Two columns at the rear of an exposure machine carry its lamp house. This part joins their tops and bears the lamp. Datum: x = 0 midway between the columns, y = 0 at their front faces, z = 0 at their tops.

1. Each column top covers x = 170 to 200 on its side and y = 0 to 100, with M8 threads at x = ±185, y = 15 and 85.
2. The lamp house floor rests on top. It is 15 mm thick, with M8 threads through it at x = ±100, y = 18 and 82.
3. The lamp weighs 32 kg. Its centre of gravity lies up to 200 mm in front of y = 50. It may tip by 0.1° at most.
4. Cables pass up through a 40 mm hole in the lamp floor at x = 0, y = 50.
5. Cover sheets 1.5 mm thick close both ends, at x = -265 and x = 242, each fixed by M4 x 8 screws at y = 15 and 85, z = 9.
6. Height available: 20 mm.
7. Needed: 40 a year.

The lamp hangs forward, so twist matters more than bending. The moment is 32 x 9.81 x 0.2 = 63 N m, half to each column. I take a milled 6061 plate 100 mm deep and 18 mm thick. Between the lamp's screws and the column there are 70 mm of free plate, which twist by about 0.03°. Bending is slight: even beside the cable hole, where 60 mm of width is left, it comes to about 4 MPa.

The plate is 507 mm long, so its ends are the faces for the cover sheets, with two M4 threads in each. The screw heads are sunk into both the top and the underside, which takes two set-ups; each end needs one more, upright in a jig.

Column screws enter from above with heads sunk 9 mm, to stay within the 20 mm of height. The lamp's screws enter from below, sunk 10 mm, and put 12 mm of thread into its floor. A 40 mm hole in the middle continues the cable way.

The part in OpenSCAD (millimetres):

```openscad
// Bridge. The finished part has its origin in the middle of its underside: x = -11.5, y = 50, z = 0 from the brief's datum.

$fn = 96;
eps = 0.01;

SIDES = [-1, 1];

// Thread pitch, clearance hole and counterbore of the screws
M4_PITCH = 0.7;
M8_CLEARANCE = 9;
M8_COUNTERBORE = 15;

WALL_IN = 170;
WALL_OUT = 200;
WALL_X = (WALL_IN + WALL_OUT) / 2;

// The room that the bridge takes in the machine: from and to along x, y and z; the brief's datum lies at x = 0, y = 322, z = 1247 here
BRIDGE_X = [-265, 242];
BRIDGE_Y = [322, 422];
BRIDGE_Z = [1247, 1265];
BRIDGE_SIZE = [
    BRIDGE_X[1] - BRIDGE_X[0],
    BRIDGE_Y[1] - BRIDGE_Y[0],
    BRIDGE_Z[1] - BRIDGE_Z[0]
];
BRIDGE_XM = (BRIDGE_X[0] + BRIDGE_X[1]) / 2;
BRIDGE_YM = (BRIDGE_Y[0] + BRIDGE_Y[1]) / 2;
BRIDGE_ZM = (BRIDGE_Z[0] + BRIDGE_Z[1]) / 2;

SKIN = 1.5;

// Frame screws, ISO4762 M8x25
BRIDGE_SCREW_LENGTH = 25;
BRIDGE_SCREW_SINK = 9;
BRIDGE_SCREW_PITCH = 70;

// Cover screws, ISO7380 M4x8
COVER_SCREW_LENGTH = 8;
COVER_SCREW_PITCH = 70;

LAMP_CABLE_HOLE = 40;

// Lamp house screws, ISO4762 M8x20
LAMP_SCREW_LENGTH = 20;
LAMP_SCREW_SINK = 10;
LAMP_SCREW_PITCH = [200, 64];

// Clearance hole for an M8 screw, with its counterbore; the head sits at z = 0.
module drill(length, sink) {
    translate([0, 0, -length])
        cylinder(d = M8_CLEARANCE, h = length + eps);
    cylinder(d = M8_COUNTERBORE, h = sink + eps);
}

// Blind tapped hole for a screw that reaches so far: the thread runs 2 pitches further, and the core hole 2 more.
module tapped(d, pitch, reach) {
    thread = reach + 2 * pitch;
    floor_depth = reach + 4 * pitch;
    translate([0, 0, -thread])
        cylinder(d = d, h = thread);
    translate([0, 0, -floor_depth])
        cylinder(d = d - pitch, h = floor_depth);
}

module bridge() {
    difference() {
        translate([BRIDGE_X[0], BRIDGE_Y[0], BRIDGE_Z[0]])
            cube(BRIDGE_SIZE);

        translate([0, BRIDGE_YM, BRIDGE_Z[0] - eps])
            cylinder(d = LAMP_CABLE_HOLE, h = BRIDGE_SIZE[2] + 2 * eps);

        // Frame screws, from above into the columns
        for (x = SIDES * WALL_X, y = SIDES * BRIDGE_SCREW_PITCH / 2)
            translate([x, BRIDGE_YM + y, BRIDGE_Z[1] - BRIDGE_SCREW_SINK])
                drill(BRIDGE_SCREW_LENGTH, BRIDGE_SCREW_SINK);

        // Lamp house screws, from below
        for (x = SIDES * LAMP_SCREW_PITCH[0] / 2, y = SIDES * LAMP_SCREW_PITCH[1] / 2)
            translate([x, BRIDGE_YM + y, BRIDGE_Z[0] + LAMP_SCREW_SINK])
                rotate([180, 0, 0])
                    drill(LAMP_SCREW_LENGTH, LAMP_SCREW_SINK);

        // Cover screws in both ends, entering through the side sheets
        for (side = SIDES, y = SIDES * COVER_SCREW_PITCH / 2)
            translate([BRIDGE_XM + side * (BRIDGE_SIZE[0] / 2 + SKIN), BRIDGE_YM + y, BRIDGE_ZM])
                rotate([0, side * 90, 0])
                    tapped(4, M4_PITCH, COVER_SCREW_LENGTH);
    }
}

translate([-BRIDGE_XM, -BRIDGE_YM, -BRIDGE_Z[0]])
    bridge();
```
